A servo-driven rocker in a robot's leg, 12 mm wide and 5 mm thick, has to drive a pivot that lies 18 mm to one side of its own plane, with other links passing between; this piece carries that pivot. Taking the pivot's axis as datum, the rocker ends 7 mm beyond it in a notch 8 mm wide and 4 mm deep, with 1.5 mm corners, an M2.5 thread in the floor and a 2 mm cross hole through each ear, 2 mm from the rocker's end; thread and cross holes lie at half its thickness. The pivot is an M3 screw whose 5.5 mm head lies on the rocker's side, and with the servo stalled a bar pulls on its other end with 180 N, 24 mm from the rocker's middle plane, in fresh water; twenty are needed yearly.

The pull acts 24 mm out of the rocker's plane, so the piece is bent and twisted rather than just pulled. I mill it in one piece from aluminium 6061-T6: where the piece enters the notch, its rounded corners leave a section modulus of 18.7 mm³, and a pull along the rocker gives 180 × 21.5 / 18.7 = 207 MPa, too much for a plastic but under the 240 MPa at which this alloy yields.

It is a short J. A plate 12 x 5 mm carries the pivot's 3 mm hole. A bridge 4 mm thick and 12 mm wide rises from it to the rocker's plane, starting 3 mm from the pivot, just clear of the screw's head, which reaches 2.75 mm.

The bridge ends in a tongue 7.92 mm wide, which leaves 0.08 mm in the notch. Its corners are rounded to 1.7 mm, so they don't ride on the notch's 1.5 mm.

One 2.7 mm hole takes a screw into the rocker. A screw alone would let the tongue twist, so a 2 mm cross hole takes a pin from each ear.

The model, in CadQuery:

```python
"""Rocker return, a short J. x = 0 at its pin, z = 0 on the face away from the rocker; its tongue is let into the rocker's end."""

import cadquery as cq

CLEAR = {2: 2.2, 2.5: 2.7, 3: 3.4, 4: 4.5}
LINK_W, LINK_T, LAYER = 12, 5, 6
BAR3_T, ROCKER_T = (k * LAYER - LINK_T / 2 for k in (0, 3))  # where each link's thickness begins
OUTER_PIN = 67
ROCKER_L = 80
PIVOT_D = 3
ROCKER_END = ROCKER_L - LINK_W / 2
BRIDGE_T = 4
TONGUE_W = 8
TONGUE_PLAY = 0.08
NOTCH_R = 1.5
CROSS_PIN = (2, 4)  # one through each ear of the rocker takes the return's twist

end, reach = ROCKER_END - OUTER_PIN, ROCKER_T - BAR3_T
bridge_x = end - BRIDGE_T / 2
tongue_z = reach + LINK_T / 2

foot = (
    cq.Workplane("XY")
    .circle(LINK_W / 2)
    .extrude(LINK_T)
    .union(cq.Workplane("XY").box(end, LINK_W, LINK_T, centered=(False, True, False)))
    .cut(cq.Workplane("XY").circle(PIVOT_D / 2).extrude(LINK_T))
)
bridge = cq.Workplane("XY", origin=(bridge_x, 0, 0)).rect(BRIDGE_T, LINK_W).extrude(reach)
tongue = (
    cq.Workplane("XY", origin=(bridge_x, 0, reach))
    .rect(BRIDGE_T, TONGUE_W - TONGUE_PLAY)
    .extrude(LINK_T)
    .edges("|Z")
    .edges("<X")
    .fillet(NOTCH_R + 0.2)
)
screw_hole = (
    cq.Workplane("YZ", origin=(end - BRIDGE_T, 0, tongue_z))
    .circle(CLEAR[2.5] / 2)
    .extrude(BRIDGE_T)
)
cross_hole = (
    cq.Workplane("XZ", origin=(bridge_x, 0, tongue_z))
    .circle(CROSS_PIN[0] / 2)
    .extrude(LINK_W / 2, both=True)
)

arm = foot.union(bridge).union(tongue).cut(screw_hole).cut(cross_hole)

result = arm
```
